- Closes the back of a therapist's handset, and lets the handset be parked on an exoskeleton's upright back panel and pulled off with one hand.
- Datum: the middle of the handset.
- Handset shell: its rim is 44 mm high, 172 mm wide at the top and 164 mm at the bottom, with 16 mm corners and a 2.5 mm wall.
- Dock: four magnets, 6 mm across, flush with its face at x = -30, -10, 10 and 30 mm on the middle line.
- Two 6 mm pegs stand 3 mm out of the dock at x = ±20 mm and carry the handset's weight.
- Inside, the space behind the pegs is free to 14 mm from the rim.
- Dry indoor use; handled all day.
- 60 a year.

The magnets decide the material. They are in the dock, so the handset has to offer them something magnetic; an aluminium or plastic back would need its own steel inserts. A plain DC01 sheet does the closing and the holding in one part.

It is 1 mm thick and flat, and follows the shell's outline, so it glues to the whole 2.5 mm rim without screws. Lying directly on the flush magnets, it leaves no air gap by design.

Magnets resist a straight pull much better than sliding. The two pegs therefore take the weight, through 6.6 mm holes that leave 0.3 mm all round for parking by feel. The pegs' 3 mm length goes through into free space inside.

Outline and holes are one laser cut with no bends. Black paint protects the steel.

CAD program (build123d, mm):

```python
"""Ekso handset back."""

import math
from collections import namedtuple
from build123d import *

ALONG_X = Plane.YZ
Blank = namedtuple("Blank", "flat thickness bends start", defaults=((), Location()))


def both_sides(*corners):
    """The corners, then their mirror image in x."""
    return [*corners, *[(-x, *rest) for x, *rest in reversed(corners)]]


def rounding(before, corner, after):
    """Start, middle and end of the arc that rounds a corner, and the angle by which it turns left."""
    point, radius = Vector(corner[:2]), corner[2] if len(corner) > 2 else 0
    into, out = (point - Vector(before[:2])).normalized(), (Vector(after[:2]) - point).normalized()
    turn = math.atan2(into.cross(out).Z, into.dot(out))
    reach = radius * abs(math.tan(turn / 2))
    middle = point + (out - into).normalized() * radius * (1 / math.cos(turn / 2) - 1) if radius else point
    return point - into * reach, middle, point + out * reach, math.degrees(turn)


def outline(*corners):
    """A sketch through corners (x, y) or (x, y, radius)."""
    arcs = [rounding(corners[k - 1], corner, corners[(k + 1) % len(corners)]) for k, corner in enumerate(corners)]
    with BuildSketch() as sketch:
        with BuildLine():
            for k, (start, middle, end, _) in enumerate(arcs):
                if (start - arcs[k - 1][2]).length > 1e-6:
                    Line(arcs[k - 1][2], start)
                if (end - start).length > 1e-6:
                    ThreePointArc(start, middle, end)
        make_face()
    return sketch.sketch


def oblong(x0, x1, y0, y1, radius=0):
    return outline((x0, y0, radius), (x1, y0, radius), (x1, y1, radius), (x0, y1, radius))


def pierced(flat, *openings):
    """The sketch less openings: other sketches, or (diameter, places)."""
    with BuildSketch() as sketch:
        add(flat)
        for opening in openings:
            if isinstance(opening, tuple):
                with Locations(*opening[1]):
                    Circle(opening[0] / 2, mode=Mode.SUBTRACT)
            else:
                add(opening, mode=Mode.SUBTRACT)
    return sketch.sketch


def pad(sketch, z0, z1, plane=Plane.XY, mode=Mode.ADD):
    extrude(plane.offset(min(z0, z1)) * sketch, amount=abs(z1 - z0), dir=plane.z_dir, mode=mode)


def plan_corners(plan, inset=0.0, wall=0.0):
    top, bottom, y0, y1, r_top, r_bottom = plan
    shrink = 1 - (inset - wall) / min(top, bottom, y1 - y0)
    return both_sides((bottom / 2 - inset, y0 + inset, r_bottom * shrink - wall), (top / 2 - inset, y1 - inset, r_top * shrink - wall))


def k_factor(radius, thickness):
    return 0.38 if radius <= thickness else 0.43 if radius <= 3 * thickness else 0.5


def allowance(angle, radius, thickness):
    return math.radians(abs(angle)) * (radius + k_factor(radius, thickness) * thickness)


def bend_line(bend):
    return Pos(bend.start, 0) * Rot(0, 0, bend.slant)


def bend_axis(bend, thickness):
    return thickness + bend.radius if bend.angle > 0 else -bend.radius


def past_bend(bend, thickness):
    """Where the flat lies beyond a bend."""
    axis, zone = bend_axis(bend, thickness), allowance(bend.angle, bend.radius, thickness)
    return bend_line(bend) * Pos(0, 0, axis) * Rot(0, -bend.angle, 0) * Pos(-zone, 0, -axis) * bend_line(bend).inverse()


def fold(blank, layer=None):
    """Adds a flat blank to the piece, leg by leg and bend by bend along its x. layer: two heights over its underside, for what lies on the blank."""
    frame, rest, far, t = blank.start, blank.flat, 2000, blank.thickness
    low, high = layer or (0, t)
    for bend in blank.bends:
        line, zone = bend_line(bend), allowance(bend.angle, bend.radius, t)
        for face in (rest & line * oblong(-far, 0, -far, far)).faces():
            pad(face, low, high, Plane(frame))
        span = (line.inverse() * (rest & line * oblong(0, zone, -far, far))).bounding_box()
        axis = Axis((0, 0, bend_axis(bend, t)), (0, -bend.angle, 0))
        revolve(frame * line * ALONG_X.location * oblong(span.min.Y, span.max.Y, low, high), axis.located(frame * line), abs(bend.angle))
        frame, rest = frame * past_bend(bend, t), rest & line * oblong(zone, far, -far, far)
    for face in rest.faces():
        pad(face, low, high, Plane(frame))


DOCK_PEGS = [(-20, 0), (20, 0)]
PEG_D = 6
HANDSET_PLAN = (172, 164, -22, 22, 16, 16)


def ekso_handset_back_blank():
    return Blank(pierced(outline(*plan_corners(HANDSET_PLAN)), (PEG_D + 0.6, DOCK_PEGS)), 1)


blank = ekso_handset_back_blank()
layer = None

with BuildPart() as piece:
    fold(blank, layer)

result = piece.part
```
